The tilting knuckle of a robot's wrist sits between two cheeks 66 mm apart and holds a pair of mitre gears where its two axes cross; that crossing is the datum. On one side, at 21 mm, it bolts to a reducer's output: a 44 mm hub with ten M4 threads on a 30 mm circle, and screws 12 mm long. Round that hub the reducer's nose, 58 mm across, stands still and ends at 23.5 mm. From the other side comes a steel trunnion with a 38 mm spigot that ends at 20 mm, a flange seated at 23 mm and four M3 on a 45 mm circle. In front, at 30 mm, it carries a second reducer, 62 mm across, with a 28 mm boss reaching 9.5 mm back and M3 screws on a 54 mm circle. Peak torque is 56 N m about the tilt axis and 35 N m about the other. It swings ±120°, and the wall behind is 62 mm away. We make 100 a year.

I turn a ball of 70 mm with a 62 mm neck from 6061-T6 bar. The ball keeps its distance from the wall behind at every tilt, and the neck runs flush into the front reducer. Both sides are then milled flat at 23 mm, which clears the fixed nose by 0.5 mm on the drive side and, on the other, leaves room for the trunnion's flange and screw heads inside the cheeks.

On the drive side a recess 2 mm deep centres the hub. Behind it stays a 6 mm wall for the ten M4 screws, which go in from the open trunnion side. At 4 kN each and a friction of 0.15 they hold 10 × 4,000 × 0.15 × 0.015 = 90 N m, against 56. A 38 mm bore from one side and a 28 mm bore from the front meet in the middle and form the gear room. The flats cut away the neck's sides, so the eight front screws sit in two groups of four, above and below.

The part in CadQuery (millimetres):

```python
"""Tilt housing."""

import math
import cadquery as cq

PITCH = {3: 0.5}
CLEARANCE = {4: 4.5}
LEAD_IN = 0.5
DRILL_POINT = 140


def polar(radius, angle, u=0, v=0):
    return u + radius * math.cos(math.radians(angle)), v + radius * math.sin(math.radians(angle))


A5_HUB_D, A5_OUTPUT_D, A5_OUTPUT_BOLT = 44, 30, 4
A6_RING_D, A6_RING_BOLT = 62, 3
A6_RING_SPOTS = [polar(27, side + a) for side in (90, 270) for a in (-42, -14, 14, 42)]
BALL_R, TILT_HALF, TILT_FRONT, TILT_WALL = 35, 23, 30, 6
A5_OUTPUT_Y = TILT_HALF - 2
TRUNNION_D = 38
TRUNNION_BOLT = 3
TRUNNION_SPOTS = [polar(45 / 2, a) for a in (45, 135, 225, 315)]
A6_BOSS_D = 28


def tapped(workplane, spots, d, depth):
    """Cutters for tapped holes that go down from the workplane."""
    drill_r = (d - PITCH[d]) / 2
    drill_depth = depth + 2.5 * PITCH[d]  # To the end of the full diameter.
    point = drill_r / math.tan(math.radians(DRILL_POINT / 2))
    cutter = (
        cq.Workplane("XZ")
        .polyline([(0, 0), (d / 2, 0), (d / 2, -depth), (drill_r, -depth), (drill_r, -drill_depth), (0, -drill_depth - point)])
        .close()
        .revolve(360, (0, 0, 0), (0, 1, 0))
        .val()
    )
    return workplane.pushPoints(spots).eachpoint(lambda loc: cutter.moved(loc), True)


TILT_NECK_R = A6_RING_D / 2
TILT_NECK_X = math.sqrt(BALL_R ** 2 - TILT_NECK_R ** 2)

front = cq.Workplane("YZ", origin=(TILT_FRONT, 0, 0))
trunnion_side = cq.Workplane("XZ", origin=(0, -TILT_HALF, 0))

# Ball and neck, flat on both sides
housing = (
    cq.Workplane("XZ")
    .moveTo(-BALL_R, 0)
    .threePointArc((0, BALL_R), (TILT_NECK_X, TILT_NECK_R))
    .lineTo(TILT_FRONT, TILT_NECK_R)
    .lineTo(TILT_FRONT, 0)
    .close()
    .revolve(360, (0, 0, 0), (1, 0, 0))
    .intersect(cq.Workplane("XY").box(4 * BALL_R, 2 * TILT_HALF, 4 * BALL_R))
)

# Seats with their lead-ins
a6_seat = front.circle(A6_BOSS_D / 2).extrude(-(TILT_FRONT - 11))
tilt_seat = cq.Workplane("XZ", origin=(0, TILT_HALF, 0)).circle(A5_HUB_D / 2).extrude(TILT_HALF - A5_OUTPUT_Y)
tilt_room = trunnion_side.circle(TRUNNION_D / 2).extrude(-(TILT_HALF + A5_OUTPUT_Y - TILT_WALL))
housing = housing.cut(a6_seat).cut(tilt_seat).cut(tilt_room)
for side in (">X", ">Y", "<Y"):
    housing = housing.faces(side).edges("%CIRCLE").edges(cq.selectors.RadiusNthSelector(0)).chamfer(LEAD_IN)

# Screw holes
tilt_holes = (
    cq.Workplane("XZ", origin=(0, A5_OUTPUT_Y, 0))
    .polarArray(A5_OUTPUT_D / 2, 18, 360, 10)
    .circle(CLEARANCE[A5_OUTPUT_BOLT] / 2)
    .extrude(TILT_WALL)
)
housing = (
    housing.cut(tilt_holes)
    .cut(tapped(trunnion_side, TRUNNION_SPOTS, TRUNNION_BOLT, 7))
    .cut(tapped(front, A6_RING_SPOTS, A6_RING_BOLT, 6.5))
)

result = housing
```
